If an actuator's plastic nut strips, this part must catch the arm's load of 2,000 N, pull or push. Until then it follows along the screw unloaded.

- Screw: steel, 5/8-10 Acme, greased.
- Carrier: a 6 mm web with a 21 mm hole round the screw. Datum: the web's outer face.
- Behind the web, a recess of 30 mm diameter is free to 11 mm from the datum.
- Free travel before it catches: 0.7 mm each way, set to the nearest quarter turn of the nut, and to be gauged for wear.
- To stop it turning: a steel sleeve, 10.5 mm outside, on the outer face, 24 mm from the screw axis at 45° to the upright. A bolt head 8.1 mm over its corners sits on it. The sleeve can go to the left or the right of the upright, and the plastic nut bolts to the carrier either way up.
- Two plates 46 mm apart, level above and below the screw, swing past it.
- 300 a year.

To catch both ways it needs a stop on each side of the web: a 30 mm flange outside, and a circlip on a 20 mm spigot inside. The groove begins 7.4 mm from the flange. Less the 6 mm web, that gives 0.7 mm each way with the nut midway, open to a feeler gauge. It won't always sit midway: the fork fixes its angle, so it is set in quarter turns of 2.54/4 = 0.64 mm and can be 0.32 mm off, which leaves 0.38 mm on one side. Note the gap at fitting and gauge wear from that, each time with the nut pushed outward to take up its thread's play.

Phosphor bronze won't strip as plastic can. At 2,000 N the groove's side bears 2,000/30.6 = 65 MPa, its highest pressure. The thread runs through all 20.2 mm and is cut wide, with about 0.4 mm of axial play, so it carries nothing in normal running.

The spigot is 10.2 mm long. Its end lies 9.5 from the datum, and 10.2 after the float, inside the 11 available.

An 11.5 mm fork straddles the sleeve and bolt head. Its prongs end 25 mm from the screw axis, 1 mm beyond the sleeve's middle, and their outer corners are cut off: square ones would reach 23.7 mm up, into the plate at 23. As cut they reach 22.3. But the fork has 0.5 mm of play each side of the sleeve, so the nut can turn 1.2°, and the upper corner then rises to 22.5, which leaves 0.5 mm. Prongs that end at 25.5 would rise to 22.9, and the 0.1 mm left would be too little beside a swinging plate.

Outline and fork are milled; spigot, groove and thread are turned.

The model, in FreeCAD:

```python
"""Safety nut. It follows the carrier without load. If the plastic threads strip, its face catches a pull and its circlip a push. The flange's inner face lies on z = 0, which in place is 0.7 outside the web's outer face; the spigot points along -z, through the web. The fork points along +x, and is turned to the sleeve in place."""

import math
import FreeCAD as App
import Part
from FreeCAD import Vector

PIVOT_SPAN = 180  # from the base pivot to the nut's pivot, as drawn
EDGE = 0.3  # chamfer at small holes and thin rings
BLOCK_FRONT = 15
BELT_DROP = 13  # degrees by which the motor lies below the screw
PULLEY_TEETH = 21
SHAFT_TURN = 90 - BELT_DROP - 7.5 * 360 / PULLEY_TEETH  # the screw's angle as drawn, which times the thread
LEAD = 2.54
THREAD_ANGLE = 29
THREAD_START = BLOCK_FRONT
NUT_MINOR, NUT_MAJOR, THREAD_LEAD_IN = 13.4, 16.2, 1.8
CARRIER_T = 15
CARRIER_WEB_T = 6
NUT_BOLTS = [(y, z) for y in (-17, 17) for z in (-17, 17)]
SAFETY_D, SAFETY_T, SAFETY_FLAT = 30, 10, 1.2
SAFETY_GAP = 0.7  # each way; set in quarter turns (the plastic nut's flange fits either way up, either upper bolt takes the sleeve), and gauged for wear at each service
SAFETY_SPIGOT_D, CLIP_GROOVE_D, CLIP_GROOVE_W, CLIP_MARGIN = 20, 19, 1.3, 1.5  # for a circlip DIN 471 20 x 1.2
FORK_SLOT, FORK_TURN = 11.5, 135
FORK_PRONG = [(22.5, 8.5), (25, 6.5)]  # along and across the fork; clears the plate by 0.5 with the fork's play taken up
CARRIER_FACE_X = PIVOT_SPAN + CARRIER_T / 2
SAFETY_X = CARRIER_FACE_X + SAFETY_GAP
CLIP_GROOVE_AT = CARRIER_WEB_T + 2 * SAFETY_GAP  # along the spigot
SAFETY_SPIGOT_L = CLIP_GROOVE_AT + CLIP_GROOVE_W + CLIP_MARGIN
FORK_REACH = math.hypot(*NUT_BOLTS[0])


def half_section(points):
    """Half the section of a round piece, from (radius, z) corners."""
    corners = [Vector(r, 0, z) for r, z in points]
    return Part.Face(Part.makePolygon(corners + corners[:1]))


def through_hole(d, length, edge=EDGE):
    """The room of a hole from z = 0 to length, with a lead-in at each end."""
    r = d / 2
    section = half_section([(0, 0), (r + edge, 0), (r, edge), (r, length - edge), (r + edge, length), (0, length)])
    return section.revolve(Vector(0, 0, 0), Vector(0, 0, 1), 360)


def acme_groove(floor, mouth, flat, turns):
    """An Acme groove of so many turns, from the floor's diameter to beyond the mouth's."""
    r0, r1 = floor / 2, mouth / 2 + math.copysign(0.3, mouth - floor)
    half = flat / 2 + abs(r1 - r0) * math.tan(math.radians(THREAD_ANGLE / 2))
    path = Part.Wire(Part.makeLongHelix(LEAD, turns * LEAD, r0, 0))
    section = half_section([(r0, -flat / 2), (r1, -half), (r1, half), (r0, flat / 2)])
    return path.makePipeShell([section.OuterWire], True, True)


def nut_turns(x, turn, start, length):
    """Where the turns of a nut's groove begin, so that the nut, placed at x and turned so, runs on the screw as drawn."""
    crest = THREAD_START + LEAD / 2 + LEAD * (turn - SHAFT_TURN) / 360 - x
    first = start - 2 * LEAD + (crest - start) % LEAD
    return [Vector(0, 0, first + k * LEAD) for k in range(math.ceil(length / LEAD) + 3)]


def tangent_point(radius, corner):
    """Where a line from the corner touches a circle about the origin, anticlockwise of the corner."""
    angle = math.atan2(corner[1], corner[0]) + math.acos(radius / math.hypot(*corner))
    return radius * math.cos(angle), radius * math.sin(angle)


SAFETY_TURNS = nut_turns(SAFETY_X, FORK_TURN, -SAFETY_SPIGOT_L, SAFETY_SPIGOT_L + SAFETY_T)
FORK_SIDE = [(FORK_PRONG[-1][0], FORK_SLOT / 2), *FORK_PRONG[::-1], tangent_point(SAFETY_D / 2, FORK_PRONG[0])]

# flange with its fork
upper = [Vector(FORK_REACH, FORK_SLOT / 2, 0)] + [Vector(x, y, 0) for x, y in FORK_SIDE]
lower = [Vector(p.x, -p.y, 0) for p in reversed(upper)]
rim = Part.Arc(upper[-1], Vector(-SAFETY_D / 2, 0, 0), lower[0]).toShape()
slot_end = Part.Arc(lower[-1], Vector(FORK_REACH - FORK_SLOT / 2, 0, 0), upper[0]).toShape()
outline = Part.Wire(Part.makePolygon(upper).Edges + [rim] + Part.makePolygon(lower).Edges + [slot_end])
flange = Part.Face(outline).extrude(Vector(0, 0, SAFETY_T))

# spigot with its circlip groove
r = SAFETY_SPIGOT_D / 2
spigot = half_section([
    (0, 0),
    (r, 0),
    (r, -CLIP_GROOVE_AT),
    (CLIP_GROOVE_D / 2, -CLIP_GROOVE_AT),
    (CLIP_GROOVE_D / 2, -CLIP_GROOVE_AT - CLIP_GROOVE_W),
    (r, -CLIP_GROOVE_AT - CLIP_GROOVE_W),
    (r, -SAFETY_SPIGOT_L + EDGE),
    (r - EDGE, -SAFETY_SPIGOT_L),
    (0, -SAFETY_SPIGOT_L),
]).revolve(Vector(0, 0, 0), Vector(0, 0, 1), 360)

nut = flange.fuse(spigot).removeSplitter()

# threaded bore, its seam opposite the joints between the turns
bore = through_hole(NUT_MINOR, SAFETY_SPIGOT_L + SAFETY_T, THREAD_LEAD_IN)
bore.Placement = App.Placement(Vector(0, 0, -SAFETY_SPIGOT_L), App.Rotation(Vector(0, 0, 1), 180))
nut = nut.cut(bore)
groove = acme_groove(NUT_MAJOR, NUT_MINOR, SAFETY_FLAT, len(SAFETY_TURNS))
nut = nut.cut(groove.translated(SAFETY_TURNS[0]))

result = nut
Part.show(result)
```
